A docking station sucks the dust bin of a robot empty through the robot's left flank. This part links the two. Origin: the body's middle at floor level; x left, y rearward, z up.

The bin's side wall is at x 88. A rubber flap on it, 27 mm wide, hangs from z 49 to 19 and swings outward when the station sucks. A foam gasket, 2 mm thick when free, goes between the bin and this part, which starts at x 89.1. At the flank, the passage must be at least 25 x 16 mm, centred near y 57.5, z 40.5, and end at a radius of 159.8 mm.

Below lie a sensor, up to z 21.5 from x 109 to 123, and screw heads, up to z 28.4 from x 118. A post for a 2.9 mm screw stands at (148, 35), top at z 50. Fluff and grit pass daily. Make 50,000 a year.

Dirt lies at the bin's floor, but the station's mouth is higher, so the duct has to climb. At the bin the passage is 29 mm wide and reaches from z 18 to 50, which leaves 1 mm round the flap as it swings.

The floor then rises 13 mm between x 95 and 118, about 30 degrees, and runs on at z 31 to the flank, where draft leaves a passage of 27.7 x 18 mm. This ramp also lifts the underside over the sensor and, at z 29, over the screw heads. The roof falls by only 0.6 mm from z 50, so the path has no pocket above where fluff could gather.

It is an ABS moulding with walls of nominally 2 mm, which draft takes from 1.6 mm low at the bin to 2.7 mm in the roof at the flank, and a single slide draws the passage out toward the bin. The outer end follows the body's curve. An ear level with the roof reaches forward to the post.

The part in FreeCAD (millimetres):

```python
"""Emptying duct."""

import math
import FreeCAD as App
import Part
from FreeCAD import Vector

WALL = 2
DRAFT = 0.6
HEIGHT, BODY_R = 86, 165
FLOOR_Z = 12
THICK_WALL = 2.5  # the robot's floor plate, under this part
FLOOR_TOP = FLOOR_Z + THICK_WALL
DECK_Z = 80
BIN_X = 88
EMPTY_Y, EMPTY_Z, EMPTY_PORT, EMPTY_EAR = 57.5, 40.5, (29, 19), (148, 35)
EMPTY_ROOF, EMPTY_FLOOR, EMPTY_SILL, EMPTY_RAMP = EMPTY_Z + EMPTY_PORT[1] / 2, EMPTY_Z - EMPTY_PORT[1] / 2, 18, (95, 118)  # the duct climbs from the bin's floor
DUCT_END_R = 159.8


def rect(x0, x1, y0, y1, z):
    points = [Vector(x0, y0, z), Vector(x1, y0, z), Vector(x1, y1, z), Vector(x0, y1, z)]
    return Part.makePolygon(points + points[:1])


def hull(x, y0, y1, r, z):
    """The outline of a band stretched round two circles at (x, y0) and (x, y1)."""
    a, b = Vector(x - r, y0, z), Vector(x + r, y0, z)
    c, d = Vector(x + r, y1, z), Vector(x - r, y1, z)
    return Part.Wire([
        Part.Arc(a, Vector(x, y0 - r, z), b).toShape(),
        Part.LineSegment(b, c).toShape(),
        Part.Arc(c, Vector(x, y1 + r, z), d).toShape(),
        Part.LineSegment(d, a).toShape(),
    ])


BIN_LEAN = math.tan(math.radians(DRAFT))
EMPTY_X = (BIN_X + 1.1, 160)


def emptying_side(wall):
    """What lies over the emptying duct's floor, or so far under it."""
    (start, end), lean = EMPTY_RAMP, (WALL - wall) / 4
    floor = [(EMPTY_X[0] - 40, EMPTY_SILL - lean), (start - lean, EMPTY_SILL), (end - lean, EMPTY_FLOOR), (BODY_R, EMPTY_FLOOR + lean)]
    points = [Vector(x, 0, z - wall) for x, z in floor] + [Vector(BODY_R, 0, DECK_Z), Vector(floor[0][0], 0, DECK_Z)]
    return Part.Face(Part.makePolygon(points + points[:1])).extrude(Vector(0, 100, 0))


def core_outline(x, r=2):
    """The port's outline at x, with round upper corners, narrowing away from the bin."""
    inset = (x - EMPTY_X[0]) * BIN_LEAN
    left, right = EMPTY_Y - EMPTY_PORT[0] / 2 + r, EMPTY_Y + EMPTY_PORT[0] / 2 - r
    high = EMPTY_ROOF - r
    r -= inset
    slant = r * math.sqrt(0.5)
    a, b = Vector(x, left - r, 0), Vector(x, right + r, 0)
    c, d = Vector(x, right + r, high), Vector(x, right, high + r)
    e, f = Vector(x, left, high + r), Vector(x, left - r, high)
    return Part.Wire([
        Part.LineSegment(a, b).toShape(),
        Part.LineSegment(b, c).toShape(),
        Part.Arc(c, Vector(x, right + slant, high + slant), d).toShape(),
        Part.LineSegment(d, e).toShape(),
        Part.Arc(e, Vector(x, left - slant, high + slant), f).toShape(),
        Part.LineSegment(f, a).toShape(),
    ])


def emptying_core():
    core = Part.makeLoft([core_outline(EMPTY_X[0]), core_outline(BODY_R)], True, True)
    return core.common(emptying_side(0))


def duct_end(z):
    return DUCT_END_R + (z - EMPTY_Z) * BIN_LEAN


def make_emptying_duct():
    top, half = EMPTY_ROOF + WALL, EMPTY_PORT[0] / 2 + WALL
    (x0, x1), y0, y1 = EMPTY_X, EMPTY_Y - half, EMPTY_Y + half
    inset = (top - FLOOR_TOP) * BIN_LEAN
    duct = Part.makeLoft([
        rect(x0 + inset, x1 - inset, y0 + inset, y1 - inset, FLOOR_TOP),
        rect(x0, x1, y0, y1, top),
    ], True, True)
    duct = duct.common(emptying_side(WALL))
    duct = duct.common(Part.makeCone(duct_end(0), duct_end(HEIGHT), HEIGHT))
    ear = Part.Face(hull(EMPTY_EAR[0], EMPTY_EAR[1], y0, 4, EMPTY_ROOF)).extrude(Vector(0, 0, WALL))
    duct = duct.fuse(ear).removeSplitter()
    duct = duct.cut(emptying_core())
    duct = duct.cut(Part.makeCylinder(3.2 / 2, WALL, Vector(*EMPTY_EAR, EMPTY_ROOF)))
    return duct.removeSplitter()


result = make_emptying_duct()
Part.show(result)
```
